Background: a toy robot's knee is a translucent teal piece fixed in the thigh, about which the shin turns 90° in clicks. It also carries a hinged knee guard. Datum: the knee axis on the leg's mid-plane; x outward, y toward the foot, z to the front.

1. Thigh: its hip lies at y = −53, z = −9, and its length rises 5° toward the knee. Measured from the hip along it, the seat runs from 29.6 to 38.4 mm, narrowing to 7.96 mm wide at top and bottom, and from −9.9 to +8.9 mm high. Above it lies a jewel's 1 mm flange, which the tongue keeps in place. The end wall opens from −3.1 to +7.1.
2. Shin: a 22 mm wide bay that ends at a wall at y = 13.7. It is open toward the hip and the back, and over a width of 15.2 mm to the front. A 4.8 mm post enters from outboard and a 7.4 mm tube from inboard, meeting at x = 0.
3. A pawl with twelve teeth presses inward at x = 8.95 with 15 N, against a thrust face at x = −7.25. The shin's ring round the pawl, 12.9 mm inside and 15.8 mm outside, reaches in to x = 5.
4. Straight-leg stop: a slot 5 mm wide through a wall from y = 13.7 to 15.3, with its floor at z = −1.55. Load 67 N.
5. Guard pivot at y = −11.5, z = 14.5, in 4.2 mm sockets from x = ±2.4 to ±5.4. The outboard one is widened to 5.6 mm as far as x = 3.55, for a 4 × 1 mm rubber friction ring on the pivot. The guard swings 64° to the front, where its cap meets the link.
6. 50,000 a year.

Polycarbonate gives the clear colour and the toughness for a piece that links thigh, shin and guard. It is injection moulded, parted on the leg's mid-plane, with a 2 mm web there and pockets on both sides to thin the tongue and the drum. The fin stays solid at 4.2 mm, and the crest on the drum at 5.4 mm; they need long packing and cooling, or the clear plastic shows sinks and voids.

The tongue is 8 mm wide in a 7.96 mm seat, so it is pressed and does not rattle. Its shoulders sit behind the thigh's end wall and cannot pull out.

The drum steps down from 12 to 10.3 mm radius, which gives the ribbed look and draws freely. Its 12.4 mm hub has the twelve grooves moulded in, so no toothed disc is added. The 16.4 mm pocket round the hub clears the pawl's ring by over 0.3 mm. The bore is 7.75 mm for the tube and 5.15 mm for the post.

The stop is a tab 4.2 mm wide and about 4.1 mm high at the drum. With 67 N at 2.6 mm it bends at about 15 MPa. A 4.2 mm fin carries 4 mm pivots for the guard.

The model, in CadQuery:

```python
"""Knee link right. The axes run as in the brief, but the knee axis lies at y = 53, z = 36."""

import math
import cadquery as cq

WALL = 1.6
DRAFT = 1
FINE_DRAFT = 0.5
LEAD_IN = 0.4
BOSS_D = 4.8
TUBE_D = 7.4
HIP_Z = 27
PITCH = 5
KNEE = (53, 36)
GUARD_PIVOT = (41.5, 50.5)
TEETH, DISC_D, TOOTH_ROOT_R, TOOTH_H, TOOTH_TOP, TOOTH_FLANK = 12, 12.4, 4.6, 0.8, 0.5, 50  # both flanks slope: the joint clicks over either way, at about 0.2 N m
TOOTH_GAP = 0.1  # the faces stay apart, so that the teeth seat on both flanks
PAWL_T = 1.55
SPRING_FITTED = 6.6
HIP_DISC_R = 7
THIGH_END = 40
THIGH_H = 11.5
TONGUE_HALF, TONGUE_NECK, TONGUE_FRONT, TONGUE_REAR, TONGUE_POCKET_REAR, TONGUE_RIM = 4, (-3, 7), 29.6, 46, 43.2, 1.8
LENS_FLANGE = 1
DRUM_RIBS = [(12, 0, 2.2), (11.2, 2.2, 4.7), (10.3, 4.7, 7.2)]  # radius, from and to x
DRUM_HALF = 7.2
DRUM_POCKET_D = 16.4
WEB_HALF = 1
HUB_FLOOR = 2.5
FIN = [  # two convex outlines that overlap
    [(38.7, 46.4), (37.7, 49.6), (37.8, 53.5, 2.5), (49.2, 56.5), (54.5, 46), (43.5, 41), (40.4, 43.2)],
    [(41.8, 49.4), (45.2, 60.6, 1.5), (51.6, 59.2, 3), (54.5, 46), (43.5, 41)],
]
FIN_HALF = 2.1
CREST = [(53, 43), (56.4, 49.8, 3), (62, 49.4, 4), (66.2, 45, 3), (66.2, 38), (60, 38)]
CREST_RIBS = [(0, 1.2), (0.9, 2.7)]  # each lower by so much, and out to that x
KNEE_TAB = [(63, 34.5), (68.4, 34.5), (68.4, 38), (63, 39)]
GUARD_HALF = 7
TRUNNION_D = 4
CHEEK_HALF = 18.7
FAR = 400

KNEE_SEAT = CHEEK_HALF - WALL  # the pawl's spring stands here, on the shin's outer wall
KNEE_TEETH_X = KNEE_SEAT - SPRING_FITTED - PAWL_T


def outline(corners, x=0.0):
    """A closed outline at x through corners (y, z) or (y, z, radius); the first corner is sharp."""
    wire = cq.Workplane("YZ", origin=(x, 0, 0)).moveTo(*corners[0][:2])
    for k in range(1, len(corners)):
        point = cq.Vector(*corners[k][:2])
        if len(corners[k]) == 2:
            wire = wire.lineTo(point.x, point.y)
            continue
        u = (point - cq.Vector(*corners[k - 1][:2])).normalized()
        v = (cq.Vector(*corners[(k + 1) % len(corners)][:2]) - point).normalized()
        run = corners[k][2] * math.tan(u.getAngle(v) / 2)
        start, end = point - u * run, point + v * run
        wire = wire.lineTo(start.x, start.y).tangentArcPoint((end.x, end.y), relative=False)
    return wire.close()


def post(diameter, start, end, draft=FINE_DRAFT):
    """A round boss or hole on the knee axis, of that diameter at its start."""
    length = abs(end - start)
    return cq.Workplane(
        obj=cq.Solid.makeCone(
            diameter / 2,
            diameter / 2 - length * math.tan(math.radians(draft)),
            length,
            cq.Vector(start, *KNEE),
            cq.Vector(math.copysign(1, end - start), 0, 0),
        )
    )


def lead_in(diameter, mouth, inward):
    """The chamfer on a bore's mouth."""
    return post(diameter + 2 * LEAD_IN, mouth, mouth + inward * (LEAD_IN + 0.2), 45)


def tongue(rear, start, length, draft, inset=0.0):
    """The tongue's body and its neck, pitched with the thigh."""
    wall, floor = THIGH_END - WALL - 0.12, -THIGH_H + WALL
    roof = THIGH_H - WALL - LENS_FLANGE - 0.05
    low, high = TONGUE_NECK
    pitch = math.radians(PITCH)
    plane = cq.Plane(origin=(start, 0, HIP_Z), xDir=(0, math.cos(pitch), math.sin(pitch)), normal=(1, 0, 0))
    body, neck = (
        cq.Workplane(plane)
        .center((TONGUE_FRONT + end) / 2, (bottom + top) / 2)
        .rect(end - TONGUE_FRONT - 2 * inset, top - bottom - 2 * inset)
        .extrude(length, taper=draft)
        for end, bottom, top in ((wall, floor, roof), (rear, low, high))
    )
    return body.union(neck)


def crest_rib(drop, half, radius=0.5):
    """A drafted rib with all its outer edges rounded."""
    corners = [(y - drop / 2, z - drop, *r) for y, z, *r in CREST]
    rib = outline(corners, -1).extrude(half + 1, taper=DRAFT)
    edges = rib.faces(">X").edges().vals()
    for corner in corners:
        if len(corner) == 2:
            edges += rib.edges(cq.selectors.NearestToPointSelector(((half - 1) / 2, *corner))).vals()
    rib = rib.newObject(edges).fillet(radius)
    return rib.cut(cq.Workplane("YZ").rect(FAR, FAR).extrude(-2))


def tooth_groove():
    """The pawl's teeth seat in these; they are moulded in the link itself."""
    height, inner, outer = TOOTH_H + TOOTH_GAP, TOOTH_ROOT_R - 0.3, HIP_DISC_R + 0.3
    slope = math.tan(math.radians(TOOTH_FLANK))
    root = TOOTH_TOP / 2 + TOOTH_H / slope
    return (
        cq.Workplane("XY", origin=(KNEE_TEETH_X, KNEE[0], KNEE[1] + inner))
        .polyline([(0, -root), (0, root), (-height, root - height / slope), (-height, height / slope - root)])
        .close()
        .extrude(outer - inner)
    )


def make_knee_link_right():
    """Clear link: a tongue in the thigh, a ribbed drum in the shin with the ratchet's teeth on its hub, a fin that carries the guard."""
    face = KNEE_TEETH_X - TOOTH_GAP

    # the half toward +x
    link = tongue(TONGUE_REAR, 0, TONGUE_HALF, FINE_DRAFT)
    for radius, start, end in DRUM_RIBS:
        link = link.union(post(2 * radius, start, end, draft=4).faces(">X").edges().fillet(0.6))
    for part in FIN:
        link = link.union(outline(part).extrude(FIN_HALF, taper=2))
    link = link.union(outline(KNEE_TAB).extrude(FIN_HALF))
    for drop, half in CREST_RIBS:
        link = link.union(crest_rib(drop, half))
    trunnion = (
        cq.Workplane("YZ", origin=(WEB_HALF, *GUARD_PIVOT))
        .circle(TRUNNION_D / 2)
        .extrude(GUARD_HALF - 1.8 - WEB_HALF)
        .faces(">X")
        .edges()
        .chamfer(LEAD_IN)
    )
    link = link.union(trunnion)

    # pockets on either side of the web
    depth = TONGUE_HALF + 1 - WEB_HALF
    rim = TONGUE_RIM - depth * math.tan(math.radians(DRAFT))
    link = link.cut(post(DRUM_POCKET_D, WEB_HALF, DRUM_HALF, draft=-DRAFT))
    link = link.cut(tongue(TONGUE_POCKET_REAR, TONGUE_HALF + 1, -depth, DRAFT, rim))
    link = link.mirror("YZ", union=True)

    # hub, and the bore that runs on the inner shin's screw tube
    for end in (face, -DRUM_HALF):
        link = link.union(post(DISC_D, end, 0, draft=-FINE_DRAFT))
    link = link.cut(post(TUBE_D + 0.35, -DRUM_HALF, face - HUB_FLOOR))
    link = link.cut(cq.Workplane("YZ", origin=(face, *KNEE)).circle((BOSS_D + 0.35) / 2).extrude(-HUB_FLOOR))
    link = link.cut(lead_in(TUBE_D + 0.3, -DRUM_HALF, 1)).cut(lead_in(BOSS_D + 0.3, face, -1))

    groove = tooth_groove()
    for k in range(TEETH):
        link = link.cut(groove.rotate((0, *KNEE), (1, *KNEE), (k + 0.5) * 360 / TEETH))
    return link


result = make_knee_link_right()
```
